A clay target must roll, not slide, along a clay thrower's arm, so that it leaves spinning. We need the strip that it rolls on.

The strip sits over an upright aluminium rail 2.5 mm thick, whose top edge is the datum. The tray under the clay lies 33 mm below. On a 108 mm clay the shoulder, 99 mm across, stands 15 to 22 mm below the datum. Beneath it, the rim sticks out 4.5 mm further; allow another 1 mm for 110 mm clays. The rim must touch neither rail nor strip, and its top is 22 mm below the datum.

Clays start between 132 and 232 mm from the arm's tip and roll out to it, leaving at up to about 20 m/s. Sun, rain and frost are to be expected. Yearly quantity: 3,000.

Grip and weather resistance point to EPDM rubber. The shape is the same along its whole length, so it is extruded and cut to 260 mm, enough to reach past the innermost starting point.

The section hooks over the rail, 21 mm down the inside and 10 mm down the outside, and is glued there. It stands 9 mm proud on the inside. The shoulder rolls on that face, and the rim, at most 5.5 mm further out, stays 3.5 mm off the rail. The lower edge ends 1 mm above the rim.

The bottom 6 mm is solid, where the shoulder presses. Above it the strip is hollow with 2 mm walls, which saves weight on a fast-moving arm.

CAD program (FreeCAD, mm):

```python
"""Friction strip."""

import FreeCAD as App
import Part
from FreeCAD import Vector

WALL_T = 2.5
STRIP_L, STRIP_IN, STRIP_OUT, STRIP_TOP, STRIP_DOWN, STRIP_BACK = 260, 9, 2.5, 3, 21, 10  # the rim of a 108 or 110 clay clears the rail
STRIP_SKIN, STRIP_BEAD = 2, 6  # hollow above the bead that the clay rolls on
STRIP_SECTION = [(-WALL_T - STRIP_OUT, -STRIP_BACK), (-WALL_T, -STRIP_BACK), (-WALL_T, 0), (0, 0), (0, -STRIP_DOWN), (STRIP_IN, -STRIP_DOWN),
                 (STRIP_IN, STRIP_TOP - 1), (STRIP_IN - 1, STRIP_TOP), (1 - WALL_T - STRIP_OUT, STRIP_TOP), (-WALL_T - STRIP_OUT, STRIP_TOP - 1)]
STRIP_HOLLOW = [(STRIP_SKIN, 0), (STRIP_SKIN, STRIP_BEAD - STRIP_DOWN), (STRIP_IN - STRIP_SKIN, STRIP_BEAD - STRIP_DOWN), (STRIP_IN - STRIP_SKIN, 0)]


def prism(section):
    points = [Vector(x, 0, z) for x, z in section]
    return Part.Face(Part.makePolygon(points + points[:1])).extrude(Vector(0, STRIP_L, 0))


strip = prism(STRIP_SECTION).cut(prism(STRIP_HOLLOW))

result = strip
Part.show(result)
```
